Toy robots need something to aim. This is the sidearm for a figure 205 tall, and each box holds two. Datum: the face where the handle seats on the hand, z = 0, barrel along +x, y across; mm.

- The hand springs over a round peg, with a bore of 4.8 and a side mouth of 4.6. The peg points down from z 0.
- See-through red, so that it lights up against a window.
- Mass about 5 g; only friction holds the arm up.
- Length 70 to 90, with barrel, sight and magazine to look at. One face may be plainer than the other.
- Nothing may be fired from it. Blunt ends, for children over 3 (EN 71-1).
- It gets dropped from 850.
- 200,000 a year.

See-through red rules out ordinary opaque ABS. Polycarbonate is clear, takes a tint and is tough enough to be dropped. It is injection moulded, with a flat parting through the barrel's axis.

Clear plastic shows every sink mark, and a solid gun would also weigh more. One face may be plain, so pockets are cored into it behind the barrel, muzzle, receiver and breech. They leave walls of about 2 mm in the receiver and breech, and the other face keeps its full relief.

The handle is a 5 mm peg, 11.5 mm long, gripped by the 4.8 mm bore. It is fluted on both sides to keep its wall even. A second 5 mm peg stands at the rear end and fits the same hand.

The whole is about 79 mm long. Rings, cooling ribs, dials and a scope sit on the barrel and receiver. The muzzle is closed and flat.

The part in CadQuery (millimetres):

```python
"""Blaster."""

import math
import cadquery as cq

DRAFT = 1
PEG_D = 5
BLASTER_PEG_L = 11.5
BORE_Z = 6.5
BARREL = [(0, 28), (3.3, 28), *[(r, 29.7 + 3.4 * k + d) for k in range(4) for r, d in ((3.3, 0), (4.2, 0.7), (4.2, 1.9), (3.3, 2.6))],
          (3, 43.5), (3, 45.7), (4.8, 46.5), (4.8, 51), (3, 59.5), (2.5, 59.8), (2.9, 60.5), (2.7, 62.5), (0, 62.5)]      # radius, x
RECEIVER = [(5, 0.9), (29, 0.9), (29, 11.6), (5, 11.6)]
BREECH = [(-3.5, 0), (4.5, 0), (9.8, 6.5), (3.5, 13.5), (-4, 13.5), (-7, 9), (-7, 3.8)]
SIGHT_BASE = [(-5.7, 9), (8, 9), (8.5, 13), (10.5, 17), (7.5, 20.5), (3.5, 20.5), (0.5, 16.5), (-2.5, 16.5), (-5.7, 14.5)]
SCOPE = [(0, 8), (2.2, 8), (2.2, 10.5), (3, 11), (3, 12.2), (2.2, 12.7), (2.2, 18.3), (3.1, 18.8), (3.1, 20), (2, 20.6), (2, 22.5), (0, 22.5)]
SCOPE_Z, PRONGS_Z, DIALS_X, VENTS_X = 17, (14, 18), (19.8, 25.2), (9.6, 11.6, 13.6)
BUTT_PEG = [(0, -6), (3.5, -6), (3.4, -8.2), (PEG_D / 2, -8.8), (PEG_D / 2, -15.8), (2, -16.3), (0, -16.3)]      # radius, x
SIGHT_PANEL = [(3.2, 16), (5, 14.5), (8, 15.3), (8.3, 17.5), (6.5, 19.2), (4.3, 18.8)]
MAGAZINE_PANEL = [(29.7, -10.5), (30.6, -14), (25.2, -15.3), (24.2, -11.8)]
MAGAZINE = [(27.6, 1.5), (32, -14.8, 1.2), (24.2, -16.8, 1.2), (18.8, 1.5)]
MAGAZINE_WINDOW = [(24, 0.4), (26.6, -8.8), (24, -9.5), (21.4, 0.4)]


def spot(axis, u, v, h):
    """The point at height h along an axis; u and v are the other two coordinates, in the order x, y, z."""
    return cq.Vector(*{"x": (h, u, v), "y": (u, h, v), "z": (u, v, h)}[axis])


def rect(u0, u1, v0, v1, r=0):
    return [(u0, v0, r), (u1, v0, r), (u1, v1, r), (u0, v1, r)]


def corners(outline, inset):
    """Each corner (u, v, radius) of an outline drawn in by inset: start, middle and end of its round, its centre and its turn."""
    points = [complex(*p[:2]) for p in outline]
    hand = math.copysign(1, sum((a.conjugate() * b).imag for a, b in zip(points, points[1:] + points[:1])))
    found = []
    for k, p in enumerate(points):
        come, go = p - points[k - 1], points[(k + 1) % len(points)] - p
        come, go = come / abs(come), go / abs(go)
        turn = math.atan2((go / come).imag, (go / come).real)
        side = math.copysign(1, turn)
        p += 1j * hand * inset * (come + go) / (1 + math.cos(turn))
        r = outline[k][2] if len(outline[k]) > 2 else 0
        r = r - inset * hand * side if r else 0
        start = p - come * r * math.tan(abs(turn) / 2)
        centre = start + 1j * side * come * r
        middle = centre + (start - centre) * complex(math.cos(turn / 2), math.sin(turn / 2))
        found.append((start, middle, p + go * r * math.tan(abs(turn) / 2), centre, turn))
    return found


def tiers(axis, outline, *levels):
    """A solid through copies of an outline, each level a (height, inset): flat flanks and conical corners."""
    rings = [[(*(spot(axis, p.real, p.imag, h) for p in c[:4]), c[4]) for c in corners(outline, inset)] for h, inset in levels]
    about, faces = spot(axis, 1, 0, 0).cross(spot(axis, 0, 1, 0)), []
    for low, high in zip(rings, rings[1:]):
        for k, (a, b) in enumerate(zip(low, high)):
            flank = cq.Wire.makePolygon([low[k - 1][2], a[0], b[0], high[k - 1][2]], close=True)
            faces.append(cq.Face.makeFromWires(flank))
            if a[0] != a[2]:
                section = cq.Face.makeFromWires(cq.Wire.makePolygon([a[3], a[0], b[0], b[3]], close=True))
                wedge = cq.Solid.revolve(section, abs(math.degrees(a[4])), a[3], a[3] + about * math.copysign(1, a[4]))
                faces.append(cq.Workplane(obj=wedge).faces("%CONE").val())
    for ring in (rings[0], rings[-1]):
        edges = []
        for k, c in enumerate(ring):
            edges.append(cq.Edge.makeLine(ring[k - 1][2], c[0]))
            if c[0] != c[2]:
                edges.append(cq.Edge.makeThreePointArc(*c[:3]))
        faces.append(cq.Face.makeFromWires(cq.Wire.assembleEdges(edges)))
    return cq.Workplane(obj=cq.Solid.makeSolid(cq.Shell.makeShell(faces)))


def prism(axis, outline, root, tip, draft=DRAFT, inset=0):
    """An outline extruded from root to tip, narrowing by the draft; it has its drawn size at the root."""
    return tiers(axis, outline, (root, inset), (tip, inset + abs(tip - root) * math.tan(math.radians(draft))))


def turned(axis, centre, profile):
    """A (radius, height) profile revolved about a line along the axis."""
    out, along = spot(axis, 1, 0, 0), spot(axis, 0, 0, 1)
    plane = cq.Plane(spot(axis, *centre, 0), out, out.cross(along))
    return cq.Workplane(plane).polyline(profile).close().revolve(360, (0, 0, 0), (0, 1, 0))


def post(axis, centre, d, root, tip, lead):
    """A round boss of diameter d, with a chamfer at its tip."""
    r, way = d / 2, math.copysign(1, tip - root)
    return turned(axis, centre, [(0, root), (r, root), (r, tip - way * lead), (r - lead, tip), (0, tip)])


def stripe(path, width):
    """The outline of a line of some width."""
    points = [complex(*p) for p in path]
    ways = [(b - a) / abs(b - a) for a, b in zip(points, points[1:])]
    across = [1j * width * (a + b) / abs(a + b) ** 2 for a, b in zip(ways[:1] + ways, ways + ways[-1:])]
    return [(q.real, q.imag) for q in [p + n for p, n in zip(points, across)] + [p - n for p, n in zip(points, across)][::-1]]


def two_faced(outline, half, bevel):
    """A relief that stands out alike from both faces of a weapon."""
    return tiers("y", outline, (-half, bevel), (0, 0), (half, bevel))


def sunk(outline, floor, bevel=0.2):
    near, far = [tiers("y", outline, (s * 4, 0), (s * floor, bevel)) for s in (-1, 1)]
    return near.union(far)


def peg(length):
    """A 5 mm peg below the origin, fluted on both faces to keep its wall even."""
    return post("z", (0, 0), PEG_D, 0.2, -length, 0.5).cut(sunk(rect(-0.65, 0.65, -length - 1, -1), 1.4, 0.1))


def blaster_cores():
    """Pockets in the far face that keep the wall even."""
    z = BORE_Z
    pockets = [(rect(31, 44, z - 1.3, z + 1.3, 1), 1.2, 0), ([(47.5, z - 3, 1), (58, z - 1.5, 1), (58, z + 1.5, 1), (47.5, z + 3, 1)], 0.8, 0),
               (rect(10.5, 27.2, 2.8, 9.7, 1), 1.2, 0), (BREECH, 1.6, 2), (rect(-15, -8.5, z - 0.7, z + 0.7), 0.6, 0)]
    return [prism("y", outline, -6, floor, DRAFT, inset) for outline, floor, inset in pockets]


def make_blaster():
    blaster = (
        tiers("y", RECEIVER, (-3.2, 1), (-2.2, 0.1), (0, 0), (2.2, 0.1), (3.2, 1))
        .union(tiers("y", BREECH, (-3.8, 1.2), (-2.6, 0.1), (0, 0), (2.6, 0.1), (3.8, 1.2)))
        .union(two_faced(SIGHT_BASE, 2.1, 0.5))
        .union(two_faced(MAGAZINE, 1.8, 0.3))
        .cut(tiers("y", MAGAZINE_WINDOW, (-2, -0.15), (0, 0), (2, -0.15)))
        .union(turned("x", (0, BORE_Z), BARREL))
        .union(turned("x", (0, BORE_Z), BUTT_PEG))
        .union(turned("x", (0, SCOPE_Z), SCOPE))
        .union(two_faced(rect(21.7, 24.3, 11, 20.4, 0.5), 2.1, 0.15))
    )
    for z in PRONGS_Z:
        blaster = blaster.union(post("x", (0, z), 3, 24, 29.8, 0.3))
    blaster = blaster.union(peg(BLASTER_PEG_L))
    blaster = blaster.union(turned("y", (0, BORE_Z), [(2.9, 3.5), (4.4, 3.5), (4.1, 4.6), (3.2, 4.6)]))
    for x in DIALS_X:
        blaster = blaster.union(turned("y", (x, BORE_Z), [(1.4, 3), (2.6, 3), (2.4, 3.8), (1.6, 3.8)]))
    for x in VENTS_X:
        blaster = blaster.union(prism("y", stripe([(x, 3), (x + 2.8, 9.8)], 1), 3, 3.8, 10))
    blaster = blaster.cut(sunk(SIGHT_PANEL, 1.5)).cut(sunk(MAGAZINE_PANEL, 1.3))
    for core in blaster_cores():
        blaster = blaster.cut(core)
    return blaster


result = make_blaster()
```
